- Two identical pieces form a closed ring round a plastic spray tank. It holds the tank in place and takes knocks from branches and posts.
- Datum: the tank's centre, on the deck's top. The tank is 484 mm long and 860 mm wide, with upright corners rounded to 45 mm. Low on its rear face, two hose sockets stand 2 mm proud. It is lifted out upward, so the ring may not grip it.
- Four flat steel posts, 50 mm wide and 6 mm thick, carry the ring. They stand 258.5 mm ahead of and behind the centre: the front ones 235 mm to each side, the rear ones 362 mm. Their tops are 265.5 mm above the deck.
- The two pieces meet on the machine's centreline.
- Load: 500 N from any side, at any place.
- Outdoor use, chemicals; hands will grab it.
- 600 pieces a year.

Hands and branches ask for a round, smooth rail, so it is tube. The longest straight free span lies between the rear posts, 724 mm. With 500 N at its middle, taken as simply supported, the moment is 500 × 724 / 4 = 90.5 N m. A 25 × 2 mm tube has a section modulus of 770 mm³, so it sees 118 MPa, half of S235's yield. That matters because the joint between the pieces lies just there.

Each piece is a U round one end of the tank: two legs, two bends and a long side. Both bends have a 50 mm radius on the centreline, twice the tube's diameter, which bends without collapse. The inside stays 4 mm clear of the tank, and 2 mm clear of the sockets as they pass, enough to lift it out, yet close enough to steady it.

Splitting the ring on the centreline makes both pieces the same and leaves only two butt joints. A 4 mm hole on the underside, 60 mm from one end, lets hot air out while the ring is welded shut, and drains it afterwards.

The part in build123d (millimetres):

```python
"""Guard rail. Half the rail: a U round one end of the tank.
The origin is the tank's centre at the height of the tube's centreline, 278 mm above the deck; x runs along the machine, z up."""

from build123d import *

DOWN = (0, 0, -1)
CUT = Mode.SUBTRACT
FOOT = (Align.CENTER, Align.CENTER, Align.MIN)
TANK_L = 484
TANK_W = 860
RAIL_D = 25
RAIL_WALL = 2
RAIL_R = 50
RAIL_GAP = 4
RAIL_VENT, RAIL_VENT_D = 60, 4
RAIL_HALF_L, RAIL_HALF_W = (TANK_L + RAIL_D) / 2 + RAIL_GAP, (TANK_W + RAIL_D) / 2 + RAIL_GAP


def mirrored(half):
    """Points from the left edge to the middle, completed to the right edge."""
    return [*half, *((-a, b) for a, b in half[::-1])]


def rod(start, way, d, length, mode=Mode.ADD):
    with Locations(Plane(start, z_dir=way)):
        Cylinder(d / 2, length, align=FOOT, mode=mode)


def pipe(path, d, bore=0):
    with BuildSketch(Plane(path @ 0, z_dir=path % 0)) as section:
        Circle(d / 2)
        if bore:
            Circle(bore / 2, mode=CUT)
    sweep(section.sketch, path)


with BuildPart() as rail:
    with BuildLine() as path:
        FilletPolyline(*mirrored([(-RAIL_HALF_L, 0), (-RAIL_HALF_L, RAIL_HALF_W)]), radius=RAIL_R)
    pipe(path.wire(), RAIL_D, RAIL_D - 2 * RAIL_WALL)
    rod((-RAIL_HALF_L, RAIL_VENT, 0), DOWN, RAIL_VENT_D, RAIL_D, CUT)

result = rail.part
```
